This wall closes the outer top of a figure's hollow thigh, carries a hip bearing and stops the leg as it swings back. A 6 mm block glued to its inner face follows its shape and shares the load by thickness.

Datum: the axle's centre, thigh plumb. The thigh's front and back panels have inner faces 11 mm before and behind it. The 3 mm front panel has a notch from 2 mm above to 6 mm below; the back panel is cut away here down to 17.5 mm below, where the outer thigh wall begins. The bearing is a 7.06 mm plastic bush, pressed in.

A rubber pad on the torso faces down, 8 mm above the axle and from 20 to 34 mm behind it. The leg must land flat on it at 30° back. A landing then presses wall and block together with 385 N. The torso's floor is 16 mm above the axle, and the leg also swings 90° forward. We need 100 a year.

By thickness this 3 mm wall takes a third of the load, 128 N at the stop. Laser-cut plywood suits it, and matches the notch in the front panel.

A tail grows backward out of the body. Its upper face slopes down by 30°, so that it lies level, 8 mm above the axle, when the leg is 30° back. It reaches the pad's rear edge. With a 2 mm rounding at the tip, 12 mm of it bears on the rubber: 128 / (3 × 12) = 3.6 MPa.

The load's centre is 18 mm out from the tail's root, where the wood is 20 mm deep. Wall and block together see 385 × 18 over 9 × 20² / 6, about 12 MPa. That depth comes from running the body down to 17.5 mm, where the next wall takes over.

The front edge has one tab of 7.9 mm for the notch; the tail leaves no place for a second one behind. The bush's seat is reamed to 7 mm for its press fit. The crown stands 11 mm above the axle, and its 2 mm corners clear the floor by 1.3 mm.

The model, in build123d:

```python
"""Outer hip cheek."""

from math import cos, radians, sin, tan
from build123d import *

PLY = 3
THICK_PLY = 6
RUBBER = 2
PLAY = 0.1  # on each finger, tab and slot; the thicknesses above are set to each batch of sheet
SIDES = (1, -1)  # back and front edge: the cheek's x runs backward
HIP_DROP = 16
HIP_BACK = 30
THIGH_RAKE = 6
THIGH_D = 2 * (HIP_DROP - RUBBER)  # swung right forward, the thigh's front lies flat on its pad
RAIL_BACK = 34
THIGH_IN = 1.1
THIGH_OUT = 47.5
CROTCH = 9
KINK = 17.5
KNEE_X = 52.5
KNEE_W = 28.5
THIGH_H = 119.5
HIP_TABS = {"inner": (-3.5, 7.5), "outer": (-2, 6)}
INNER_CROWN, CROWN_R = 11, 2
THIGH_SLOPE = tan(radians(THIGH_RAKE))
HIP_BUSH_D = 7


def turned(point, angle):
    """A point turned about the origin."""
    return tuple(Vector(point).rotate(Axis.Z, angle))[:2]


def outline(*corners):
    """Adds a polygon to the open sketch, whichever way round its corners run."""
    area = sum(a[0] * b[1] - b[0] * a[1] for a, b in zip(corners, corners[1:] + corners[:1]))
    Polygon(*(corners if area > 0 else corners[::-1]), align=None)


def tabs(places, width, height):
    with Locations(*places):
        Rectangle(width, height)


def holes(places, diameter):
    with Locations(*places):
        Circle(diameter / 2, mode=Mode.SUBTRACT)


def nearest(sketch, *points):
    return [sketch.vertices().sort_by_distance((*p, 0))[0] for p in points]


def thigh_length(y):
    """From the hip axis down the thigh to the level knee plate, y behind the thigh's middle."""
    return THIGH_H / cos(radians(THIGH_RAKE)) - y * THIGH_SLOPE


WALLS = {"inner": ((THIGH_IN, -CROTCH), (KNEE_X - KNEE_W / 2, -thigh_length(0))),
         "outer": ((THIGH_OUT, -KINK), (KNEE_X + KNEE_W / 2, -thigh_length(0)))}


def hip_head(low, tail):
    """The outline of a piece between the thigh's panels, from the height low up to its crown over the axle.

    Its tail lands flat on the rear pad."""
    half, stop, swing = THIGH_D / 2 - PLY, HIP_DROP - THICK_PLY - RUBBER, radians(HIP_BACK)
    root, tip = (half, (stop - half * sin(swing)) / cos(swing)), turned((RAIL_BACK, stop), -HIP_BACK)
    heel = (tip[0] - (tip[1] + KINK) * tan(swing), -KINK)
    with BuildSketch(mode=Mode.PRIVATE) as plan:
        outline((-half, low), (half, low), (half, INNER_CROWN), (-half, INNER_CROWN))
        fillet(plan.vertices().group_by(Axis.Y)[-1], CROWN_R)
        if tail:
            outline((half, -KINK), heel, tip, root)
            fillet(nearest(plan, heel, tip, root), CROWN_R)
        holes([(0, 0)], HIP_BUSH_D)
    return plan.sketch


wall = "outer"

low, (start, end) = WALLS[wall][0][1], HIP_TABS[wall]
head = hip_head(low, wall == "outer")
with BuildPart() as cheek:
    with BuildSketch():
        add(head)
        tabs([(k * (THIGH_D - PLY) / 2, -(start + end) / 2) for k in (SIDES if wall == "inner" else [-1])], PLY, end - start - PLAY)
    extrude(amount=PLY)

result = cheek.part
```
